- Centre of a hand die stock: holds a round threading die, two handles and five clamping screws.
- Datum: the die's axis and back face.
- Die: 24.90 to 24.98 mm across, 9 mm thick, in a 25 D10 bore, pressed flat on its back face. Its notch and four dimples lie 4.5 mm up, at 0, 45 and 135 degrees each way.
- Screws: M5 x 0.8, 90 degree points, full thread from 1.9 mm behind the tip. They must stay in with tips flush with the bore.
- Handles: opposed, square to the notch, axes 3.3 mm up, 7.94 mm shoulders 30.5 mm out. Each has a 6.46 mm spigot 6 mm long, then an M6 stud ending 12.6 mm from the shoulder.
- Clear way behind the die: 18 mm.
- Loads: 118 N sideways on a handle, 85 mm out; 1 N m per screw.
- Oil, chips, 60 °C; 20,000 a year, cheap.

A ring with two bosses, 20,000 times a year at low cost, suits die-cast zinc; the loads are brief and the heat is modest. The mould parts through the handle axes, with 1.5 degrees of draft.

That draft would change the bore by 0.46 mm over its 8.8 mm depth, while D10 allows 0.084 mm. The pocket is therefore machined to 25.1 mm, with a ledge around a 20 mm opening.

The screw holes lie 4.3 mm above the ledge, 0.2 mm below the dimples' centres, so the cones wedge the die down. The 32.5 mm ring leaves a 3.7 mm wall. With a tip flush, about 1.6 mm of full thread still holds the screw.

Each boss is 9.2 mm high, leaving 1.35 mm of zinc above and below the 6.5 mm reamed socket (1.25 mm under the ejector mark), and 0.65 mm at its mouth. The M6 hole's drill point stops 0.85 mm short of the pocket. The seven threads are cut in a jig.

CAD program (CadQuery, mm):

```python
"""Body. Its underside is at z = 0, 2.2 mm below the die's back face; the die's notch faces +Y."""

import math
import cadquery as cq

ring_d = 32.5
ring_h = 11
ring_edge_r = 0.4
axis_z = ring_h / 2  # handle axis and parting plane
draft = 1.5  # degrees
drill_point = 118  # degrees
pocket_d = 25.1  # 25 D10
pocket_depth = 8.8
opening_d = 20
pocket_chamfer = 0.2
ledge_chamfer = 0.5
seat_z = ring_h - pocket_depth
screw_z = seat_z + 4.3  # 0.2 under the die's dimples, so that the points wedge it onto the ledge
screw_angles = [90 + a for a in (0, -45, 45, 135, -135)]  # the spreading screw, two closing and two holding screws
boss_angles = (0, 180)
boss_x = 30.5
boss_root_x, boss_root_w = 14, 11.6
boss_end_w = 9.5
boss_h = 9.2
boss_edge_r = 3
nose_r = 6.5  # rounds the end down to the face that the handle seats on
nose_face_d = 8.2
nose_blend_r = 1
blend_r = 0.4
ejector_x, ejector_d, ejector_depth = 23, 4, 0.1  # the round mark of an ejector pin on each boss
socket_d = 6.5  # reamed, clear of the tap
spigot_l = 6  # enters the socket before the thread bites
shoulder_r = 0.2
socket_sink_d = socket_d + 2 * shoulder_r  # clears the shoulder's radius
socket_depth = spigot_l + 0.6  # with room for the thread's run-out
stud_d, stud_pitch = 6, 1  # M6, without a relief groove
stud_core_d = stud_d - stud_pitch  # its tap drill
stud_l = socket_depth + stud_d  # from the shoulder; its hole ends just short of the pocket
stud_tap_depth = stud_l + 1.5 * stud_pitch
stud_drill_depth = stud_tap_depth + 1.5 * stud_pitch
screw_d = 5
screw_sink_d = 5.3


def lean(height):
    """How far a drafted wall leans over this height."""
    return height * math.tan(math.radians(draft))


def radial(angle, radius, z):
    """A plane at this radius whose z axis points away from the ring's axis."""
    c, s = math.cos(math.radians(angle)), math.sin(math.radians(angle))
    return cq.Plane(origin=(radius * c, radius * s, z), xDir=(0, 0, -1), normal=(c, s, 0))


def make_body_form():
    """The outside of the casting: the upper half of ring and bosses, mirrored in the parting plane."""
    sections = [
        cq.Sketch()
        .trapezoid(width, boss_h / 2, 90 - draft)
        .vertices(">Y")
        .fillet(boss_edge_r)
        .moved(cq.Location((0, 0, x)))
        for x, width in ((boss_root_x, boss_root_w), (boss_x, boss_end_w))
    ]
    boss = (
        cq.Workplane("YZ", origin=(0, 0, axis_z + boss_h / 4))
        .placeSketch(*sections)
        .loft(ruled=True)
    )

    # the rounded nose
    centre = boss_x - math.sqrt(nose_r**2 - (nose_face_d / 2) ** 2)
    nose = (
        cq.Workplane("XY", origin=(0, 0, axis_z))
        .moveTo(0, 0)
        .lineTo(0, -nose_r)
        .lineTo(centre, -nose_r)
        .tangentArcPoint((centre + nose_r, 0), relative=False)
        .close()
        .revolve(360, (0, 0, 0), (1, 0, 0))
    )
    boss = (
        boss.intersect(nose)
        .faces("%SPHERE")
        .edges()
        .filter(lambda e: e.Center().x < boss_x - 0.1 and e.Center().z > axis_z + 0.1)
        .fillet(nose_blend_r)
    )

    ring = cq.Solid.makeCone(ring_d / 2, ring_d / 2 - lean(axis_z), axis_z, cq.Vector(0, 0, axis_z))
    form = cq.Workplane(obj=ring).faces(">Z").edges().fillet(ring_edge_r)
    for a in boss_angles:
        form = form.union(boss.rotate((0, 0, 0), (0, 0, 1), a))
    joints = cq.selectors.BoxSelector(
        (-ring_d / 2, -ring_d / 2, axis_z + 0.1),
        (ring_d / 2, ring_d / 2, axis_z + boss_h / 2 + 0.1),
    )
    return (
        form.edges(joints)
        .fillet(blend_r)
        .mirror("XY", (0, 0, axis_z), union=True)
        .copyWorkplane(cq.Workplane("XY", origin=(0, 0, axis_z + boss_h / 2)))
        .polarArray(ejector_x, 0, 360, len(boss_angles))
        .hole(ejector_d, ejector_depth)
    )


def drilled(d, depth):
    """A blind hole from z = 0 downward, with the drill's point."""
    point = d / 2 / math.tan(math.radians(drill_point / 2))
    return (
        cq.Workplane("XZ")
        .polyline([(0, 0), (0, -depth - point), (d / 2, -depth), (d / 2, 0)])
        .close()
        .revolve(360, (0, 0, 0), (0, 1, 0))
        .val()
    )


form = make_body_form()
socket, stud_hole = drilled(socket_d, socket_depth), drilled(stud_core_d, stud_drill_depth)
body = (
    form.copyWorkplane(cq.Workplane("XY", origin=(0, 0, ring_h)))
    .cskHole(pocket_d, pocket_d + 2 * pocket_chamfer, 90, pocket_depth)
    .copyWorkplane(cq.Workplane("XY", origin=(0, 0, seat_z)))
    .cskHole(opening_d, opening_d + 2 * ledge_chamfer, 90, seat_z)
)
for a in screw_angles:
    body = body.copyWorkplane(cq.Workplane(radial(a, ring_d / 2, screw_z))).cskHole(
        screw_d, screw_sink_d, 90, (ring_d - opening_d) / 2
    )
for a in boss_angles:
    end = radial(a, boss_x, axis_z)
    body = (
        body.cut(socket.moved(end.location))
        .cut(stud_hole.moved(end.location))
        .copyWorkplane(cq.Workplane(end))
        .hole(stud_d, stud_tap_depth)
        .copyWorkplane(cq.Workplane(end))
        .cskHole(socket_d, socket_sink_d, 90, socket_depth)
    )

result = body
```
